- The folding lever of a cabinet door's swing handle: it springs out 30°, then turns the lock.
- Datum: pivot axis, lever folded; "front" is away from the door.
- Pivot: a 3 mm spring pin, 24 long, through a fork 14 wide and 8 thick, whose rounded end reaches 4 in front of the axis.
- A collar 22 across, 11.5 behind the axis, stops the raised lever.
- A spring leg of 1 mm wire lies 2.5 in front of the axis, reaches 12 toward the grip and pushes forward.
- Folded, it lies in a trough 20 wide, ending 124 from the axis, with its floor 6 behind the axis. The hub turns in a round of 31.
- A key cylinder, M12 × 1 and 12 long, sits 108 from the axis.
- Hand load: 150 N, 100 from the axis. Indoors, damp.
- 300 a year.

At 300 a year a casting die doesn't pay, so the lever is milled from 6061-T6 in three set-ups, from front, back and side, and powder coated black, with its fits masked.

It is 12 thick, which gives the key cylinder its full thread. The shaft is 19 wide, 0.5 clear of the trough on each side, and the hub is 28 across.

Two pockets open from the back. The fork's pocket is set 2 off the axis, away from the grip, because the fork leans that way in the raised lever. The spring's pocket has its floor 3 in front of the axis, where the wire bears.

A small flat on the hub, cut at 30°, lands on the collar and stops the lever.

The pockets weaken the lever most. Pulled outward against the stop, 150 N × 87 mm on about 290 mm³ makes 45 MPa at the end of the spring's pocket, far below yield.

The model, in build123d:

```python
"""Handle lever."""

import math
from build123d import *

HUB_R, LEVER_W, LEVER_L, LEVER_T, PIVOT_H = 14, 19, 123, 12, 18
LEVER_EDGE = 2
LEVER_SWING = 30
COLLAR_TOP = 6.5
FORK_W = 14
FORK_T = 8
FORK_SLOT = 7
PIVOT_D = 3
HEEL = Plane.XY.rotated((LEVER_SWING, 0, 0)).offset(COLLAR_TOP - PIVOT_H)  # the flat by which the raised lever lies on the collar
SPRING_WIRE = 1
SPRING_R = 2.5
FORK_POCKET, SPRING_POCKET, POCKET_R = ((0, 2), (FORK_W + 0.2, 16), FORK_T / 2 + 0.5), ((0, -7.5), (FORK_SLOT + 1, 15), SPRING_R + SPRING_WIRE / 2), 2  # place, size, floor
KEY_Y = -108
KEY_D = 12


def prism(sketch, start, end, plane=Plane.XY, mode=Mode.ADD, taper=0):
    """Extrudes a sketch along the plane's normal, from start to end."""
    extrude(plane.offset(start) * sketch, abs(end - start), dir=plane.z_dir * math.copysign(1, end - start), taper=taper, mode=mode)


def pads(width, height, start, end, at=((0, 0),), radius=0, plane=Plane.XY, mode=Mode.ADD):
    with BuildSketch() as s:
        with Locations(*at):
            if radius:
                RectangleRounded(width, height, radius)
            else:
                Rectangle(width, height)
    prism(s.sketch, start, end, plane, mode)


def pockets(*sizes, **words):
    pads(*sizes, **words, mode=Mode.SUBTRACT)


def bosses(d, start, end, at=((0, 0),), plane=Plane.XY, mode=Mode.ADD):
    with BuildSketch() as s:
        with Locations(*at):
            Circle(d / 2)
    prism(s.sketch, start, end, plane, mode)


def holes(*sizes, **words):
    bosses(*sizes, **words, mode=Mode.SUBTRACT)


def lever_outline():
    with BuildSketch() as s:
        Circle(HUB_R)
        with Locations((0, -LEVER_L / 2)):
            RectangleRounded(LEVER_W, LEVER_L, 3)
        fillet(s.vertices().filter_by_position(Axis.Y, -HUB_R, -1), 8)
    return s.sketch


with BuildPart() as p:
    prism(lever_outline(), -LEVER_T / 2, LEVER_T / 2)
    fillet(p.edges().group_by(Axis.Z)[-1], LEVER_EDGE)
    # pockets for the fork and the spring's leg
    for at, size, floor in (FORK_POCKET, SPRING_POCKET):
        pockets(*size, -LEVER_T / 2, floor, [at], radius=POCKET_R)
    split(bisect_by=HEEL)
    holes(PIVOT_D, -HUB_R, HUB_R, plane=Plane.YZ)  # the spring pin, 3.2 when free, is closed to this size
    holes(KEY_D, -LEVER_T / 2, LEVER_T / 2, [(0, KEY_Y)])  # M12 x 1 for the key cylinder

result = p.part
```
